Needed: a soft mount for the engine end of a generator's power unit, two per set, 100,000 a year. Each supports about 5 kg. The engine fires at 30 Hz and turns at 60 Hz, and neither should reach the frame.

Datum is the top of the steel cross member, at the centre of its 21 mm hole; the sheet is 2.5 mm thick. The engine's flat base lies 18 mm above. Its edges are 12 mm from the hole's centre along the crankshaft and 14 mm across it. An M8 bolt from below clamps a steel sleeve, 13 mm outside, against the base. The sleeve reaches down to -7 mm, where a 28 mm washer closes it.

The mount must stay in its hole without fasteners. It must also catch the sleeve within 2 mm sideways and the washer within 1.5 mm above its unloaded height, without metal striking metal. Expect warmth from the engine and some oil mist.

For 5 kg to bounce well under 30 Hz the mount has to be soft: 50 N/mm gives √(50,000 / 5) / 2π = 16 Hz. That weakens the shake but does not keep it all out: 1 / ((30 / 16)² - 1) = 40% of it still reaches the frame at 30 Hz, and 8% at 60 Hz. A solid block this size is too stiff, so a window 20 mm wide and 8 mm high runs through the body. It leaves two 4 mm legs that flex. In rubber of 55 Shore A I estimate the rate at about 50 N/mm; a sample must confirm it. To keep out more of the firing, the same mould can be filled with 40 Shore A, about half as stiff: that passes about 16% at 30 Hz, and sinks 2 mm under the engine instead of 1 mm.

The body is 24 x 28 mm, out to the edges of the engine's base, and 18 mm high. Below it a 21 mm neck fills the hole, and a 28 mm rim, 3.5 mm thick, buttons under the sheet.

The bore grips the sleeve at 12.6 mm over the top 5 mm and opens to 16 mm below. That gives 1.5 mm of free movement before the neck stops the sleeve. The rim ends at -6 mm, 1 mm above the washer before the engine's weight sinks the mount by about another 1 mm.

Natural rubber suits the constant flexing, though oil attacks it slowly. It is compression moulded, parted across the window, with a core pin for the bore.

CAD program (OpenSCAD, mm):

```openscad
// Engine cushion.

$fn = 96;

SLEEVE_D = 13;
MEMBER_Z = 32;
MEMBER_T = 2.5;
BED_Z = 50;
CUSHION_H = BED_Z - MEMBER_Z;
WINDOW_W = 20;
WINDOW_H = 8;
CUSHION_NECK = 21;
CUSHION_RIM = 28;
CUSHION_RIM_T = 3.5;
SIDE_GAP = 1.5;
CUSHION_BORE = SLEEVE_D + 2 * SIDE_GAP;
CUSHION_GRIP = SLEEVE_D - 0.4;
eps = 0.01;

// A cylinder along z.
module rod(d, z0, z1) {
    translate([0, 0, z0]) cylinder(d = d, h = z1 - z0);
}

module rounded_rect(size, r) {
    offset(r = r) square([size[0] - 2 * r, size[1] - 2 * r], center = true);
}

module cushion_bore() { // it grips the sleeve above the window, and stands clear of it below
    rod(CUSHION_BORE, -2 * CUSHION_H, (CUSHION_H + WINDOW_H) / 2);
    rod(CUSHION_GRIP, 0, CUSHION_H + eps);
}

module block() {
    linear_extrude(CUSHION_H) rounded_rect([24, 28], 2);
}

module window() {
    translate([0, 0, CUSHION_H / 2])
        rotate([90, 0, 90])
            linear_extrude(40, center = true)
                rounded_rect([WINDOW_W, WINDOW_H], 3);
}

difference() {
    union() {
        block();
        rod(CUSHION_NECK, -MEMBER_T - eps, eps);
        rod(CUSHION_RIM, -MEMBER_T - CUSHION_RIM_T, -MEMBER_T);
    }
    window();
    cushion_bore();
}
```
